Needed: 5,000 nuts a year that set the blade tension on hair shears. A hairdresser turns the nut with a small key, in steps of no more than 0.03 mm of travel.

Take the nut's underside as datum, at the usual setting. It rests on a plate with two opposite pips on a 2.8 mm radius, each 0.08 mm high, 0.5 mm across the top and 0.66 mm at the base. The plate is sprung and can slide away from the nut but not turn; steep steps would jam it. The screw's thread, M3.5 x 0.35, runs from 0.9 to 2.4 mm, and its domed end stands at 3.0 mm, in the middle of the nut. Below the thread is a 4 mm shank that ends level with the datum and enters the nut by up to 0.15 mm as it is tightened. The lowest 0.75 mm of the nut sits in a recess 8.3 mm across. Clamp load is 39 N at most. Hair slides over the top.

With a 0.35 mm pitch, 16 stops a turn give 0.022 mm each. The count must be even, because the pips are opposite each other. Each dimple is 0.94 mm wide on a pitch of 1.1 mm, so 16 still leave a little flat between them. Their flanks are only 20 degrees, the cone a 140 degree drill leaves, so the plate slides away instead of jamming.

I turn the nut from 303 stainless bar and blacken it. It is 8 mm across, 0.15 mm clear of the recess each side, and 2.4 mm high at the thread's mouth, with a domed top for the hair; the dome is drawn to 2.6 mm, but the hole takes its peak away. A pocket 4.3 mm wide and 0.45 mm deep clears the shank as the nut comes down. Above it about four pitches of thread engage, ample for 39 N.

The screw's end blocks a plain screwdriver slot, so a small saw cuts a 1.1 mm slot on each side of it for a forked key.

The part in CadQuery (millimetres):

```python
"""Tension nut."""

from math import radians, sqrt, tan
import cadquery as cq

THREAD = 3.5
PIP_AT, PIP_D, PIP_H = 2.8, 0.5, 0.08
CLICKS, RAMP = 16, 20  # degrees of the dimples' flanks: shallow, so that the sprung plate slides away instead of jamming
DIMPLE_D = PIP_D + 2 * PIP_H / tan(radians(RAMP))
DIMPLE_H = DIMPLE_D / 2 * tan(radians(RAMP))
NUT_D, NUT_RIM, NUT_H, NUT_MOUTH = 8.0, 1.6, 2.6, 4.0
DOME_R = ((NUT_D / 2) ** 2 + (NUT_H - NUT_RIM) ** 2) / (2 * (NUT_H - NUT_RIM))
POCKET_D, POCKET_H = 4.3, 0.45  # clears the screw's shank as the nut is tightened
SLOT_W, SLOT_SAW, SLOT_CENTRE = 1.1, 8.0, (5.6, 4.5)  # a saw cut on each side of the screw's end, for a forked key

nut = (
    cq.Workplane("XZ")
    .moveTo(0, POCKET_H)
    .lineTo(POCKET_D / 2, POCKET_H)
    .lineTo(POCKET_D / 2, 0)
    .lineTo(NUT_D / 2, 0)
    .lineTo(NUT_D / 2, NUT_RIM)
    .threePointArc((NUT_D / 4, NUT_H - DOME_R + sqrt(DOME_R**2 - (NUT_D / 4) ** 2)), (0, NUT_H))
    .close()
    .revolve(360, (0, 0, 0), (0, 1, 0))
)
nut = nut.copyWorkplane(cq.Workplane("XY", origin=(0, 0, NUT_H))).cskHole(THREAD, NUT_MOUTH, 90)

slots = (
    cq.Workplane("YZ")
    .pushPoints([SLOT_CENTRE, (-SLOT_CENTRE[0], SLOT_CENTRE[1])])
    .circle(SLOT_SAW / 2)
    .extrude(SLOT_W / 2, both=True)
)

# the pips drop into these
dimple = cq.Solid.makeCone(DIMPLE_D / 2, 0, DIMPLE_H)
dimples = (
    cq.Workplane("XY")
    .polarArray(PIP_AT, 0, 360, CLICKS)
    .eachpoint(lambda loc: dimple.moved(loc))
)

result = nut.cut(slots).cut(dimples)
```
